It ties a ball nut to the carriage above. Datum: screw axis, at the face under the nut's flange; x runs toward the motor. Sizes in mm.
- Nut: body 14 across and 14 long, toward -x; four M3 screws on a 21 circle, 30° from horizontal. Screw 8 across.
- Carriage: underside 11.8 above the axis, with a cross keyway 6 wide at x -4.3, up to 15.7. An M4 screw comes down at x -18.5.
- Round that screw, three set screws push down on a hard plate 22 x 19 x 1, its underside 10.5 above the axis.
- Room: floor 9.5 below, walls y ±14; guide blocks at y ±10 behind x -9.2.
- Idle end stop: a fixed face at x -37 when a ring, 14 x 10 and 6 long, first touches. This part carries the ring, which may squash 1.5.
- Thrust 124 N; 2.8 kN at the stop.
- 400 a year.

The guide blocks set the shape. In front of them a head 27 mm wide and 8.8 long takes the nut's screws; behind, a 19 mm shank passes between the blocks with 0.5 mm each side.

A key 5.95 mm wide rises into the keyway. It backs up the friction of the clamped joint, yet lets the nut settle sideways and in height. The hard plate lies in a slot 0.6 mm deep, with the M4 thread in its middle.

At the back a neck 10.6 mm across and 4.5 long carries the ring, which stands 1.5 mm proud. Once the ring is squashed, the neck's end lands on 20.5 mm² and a stall loads it with 137 MPa. 6061-T6 yields at 240.

I mill it from bar standing on end, so that nut face and bore are cut together and the nut sits square.

The model, in FreeCAD:

```python
"""Nut bracket."""

import math
import FreeCAD as App
import Part
from FreeCAD import Vector

AXIS_Z = 13.7
PITCH = {2: 0.4, 2.5: 0.45, 3: 0.5, 4: 0.7, 5: 0.8}
THREAD_LEAD_IN = 0.2
LEAD_IN, EDGE_BREAK = 0.4, 0.3
DRILL_POINT = 140
RAIL_TOP = 20
RAIL_H = 4.8
BLOCK_TOP = 8
RIB_H = RAIL_TOP - RAIL_H
CARRIAGE_Z = RIB_H + BLOCK_TOP
CLAMP_X = 21
JACK_GAP = 0.3
BRACKET_POCKET_H = 2.3
KEYWAY_W = 6
NUT_D = 14
NUT_PCD = 21
NUT_HOLE_ANGLE = 30
BRACKET_X, BRACKET_L, BRACKET_W = 39.5, 31, 19  # from the middle of the carriage
HEAD_L, HEAD_W, BRACKET_UNDER, BRACKET_R = 8.8, 27, 8.9, 2
JACK_PLATE_T = 1
JACK_SLOT_L = 22.4
JACK_SLOT_H = 0.6
JACK_SEAT = CARRIAGE_Z + BRACKET_POCKET_H - JACK_GAP - JACK_PLATE_T - AXIS_Z
BRACKET_TOP = JACK_SEAT + JACK_SLOT_H
NUT_SEAT_L, NUT_TAP = 14.5, 6.8
KEY_W, KEY_TOP = KEYWAY_W - 0.05, 15  # the key passes the thrust to the carriage, and leaves the nut free to be set sideways and in height
KEY_X = CLAMP_X + (JACK_SLOT_L + KEY_W) / 2  # from the middle of the carriage
BUMPER_L = 6
BUMPER_PROUD = 1.5
NECK_D, NECK_BORE, NECK_L = 10.6, 8.6, BUMPER_L - BUMPER_PROUD  # carries the ring of the idle end stop
SIDES = (-1, 1)
NUT_POINTS = [(s * NUT_PCD / 2 * math.cos(math.radians(NUT_HOLE_ANGLE)), k * NUT_PCD / 2 * math.sin(math.radians(NUT_HOLE_ANGLE))) for s in SIDES for k in SIDES]
BACK = Vector(-1, 0, 0)
DOWN = Vector(0, 0, -1)


def core_depth(d, depth):
    """How deep the tap drill runs at full diameter under a blind thread."""
    return depth + 2 * PITCH[d]


def hole(part, point, direction, d, depth, lead_in=0.0):
    """A flat-bottomed or through hole from that point into the metal."""
    part = part.cut(Part.makeCylinder(d / 2, depth, point, direction))
    if lead_in:
        part = part.cut(Part.makeCone(d / 2 + lead_in, d / 2 - lead_in, 2 * lead_in, point, direction))
    return part


def drilled(part, point, direction, d, depth):
    """A blind hole that ends in the drill's point."""
    part = hole(part, point, direction, d, depth)
    tip = d / 2 / math.tan(math.radians(DRILL_POINT / 2))
    return part.cut(Part.makeCone(d / 2, 0, tip, point + direction * depth, direction))


def tapped(part, point, direction, d, depth):
    """A blind thread with its lead-in and the tap drill's run-out."""
    part = hole(part, point, direction, d, depth, THREAD_LEAD_IN)
    return drilled(part, point, direction, d - PITCH[d], core_depth(d, depth))


def neck(point, direction):
    """The metal stop that carries a bumper."""
    straight = NECK_L - EDGE_BREAK
    stem = Part.makeCylinder(NECK_D / 2, straight, point, direction)
    tip = Part.makeCone(NECK_D / 2, NECK_D / 2 - EDGE_BREAK, EDGE_BREAK, point + direction * straight, direction)
    return stem.fuse(tip)


head = Part.makeBox(HEAD_L, HEAD_W, BRACKET_TOP + BRACKET_UNDER, Vector(-HEAD_L, -HEAD_W / 2, -BRACKET_UNDER))
lower_edges = [
    e for e in head.Edges
    if abs(e.CenterOfMass.z + BRACKET_UNDER) < 1e-4 and abs(abs(e.CenterOfMass.y) - HEAD_W / 2) < 1e-4
]
head = head.makeFillet(BRACKET_R, lower_edges)

# the shank passes between the guide blocks
shank = Part.makeBox(BRACKET_L, BRACKET_W, BRACKET_TOP + BRACKET_UNDER, Vector(-BRACKET_L, -BRACKET_W / 2, -BRACKET_UNDER))

key = Part.makeBox(KEY_W, BRACKET_W, KEY_TOP - BRACKET_TOP, Vector(KEY_X - BRACKET_X - KEY_W / 2, -BRACKET_W / 2, BRACKET_TOP))
key = key.makeChamfer(LEAD_IN, [e for e in key.Edges if abs(e.CenterOfMass.z - KEY_TOP) < 1e-4])

bracket = head.fuse(shank).removeSplitter()
bracket = bracket.fuse(key)
bracket = bracket.fuse(neck(Vector(-BRACKET_L, 0, 0), BACK)).removeSplitter()

bracket = hole(bracket, Vector(0, 0, 0), BACK, NUT_D, NUT_SEAT_L, LEAD_IN)
bracket = hole(bracket, Vector(0, 0, 0), BACK, NECK_BORE, BRACKET_L + NECK_L)
for y, z in NUT_POINTS:
    bracket = tapped(bracket, Vector(0, y, z), BACK, 3, NUT_TAP)

jack_x = CLAMP_X - BRACKET_X
bracket = bracket.cut(Part.makeBox(JACK_SLOT_L, HEAD_W, JACK_SLOT_H, Vector(jack_x - JACK_SLOT_L / 2, -HEAD_W / 2, JACK_SEAT)))
bracket = hole(bracket, Vector(jack_x, 0, JACK_SEAT), DOWN, 4, JACK_SEAT, THREAD_LEAD_IN)

result = bracket.removeSplitter()
Part.show(result)
```
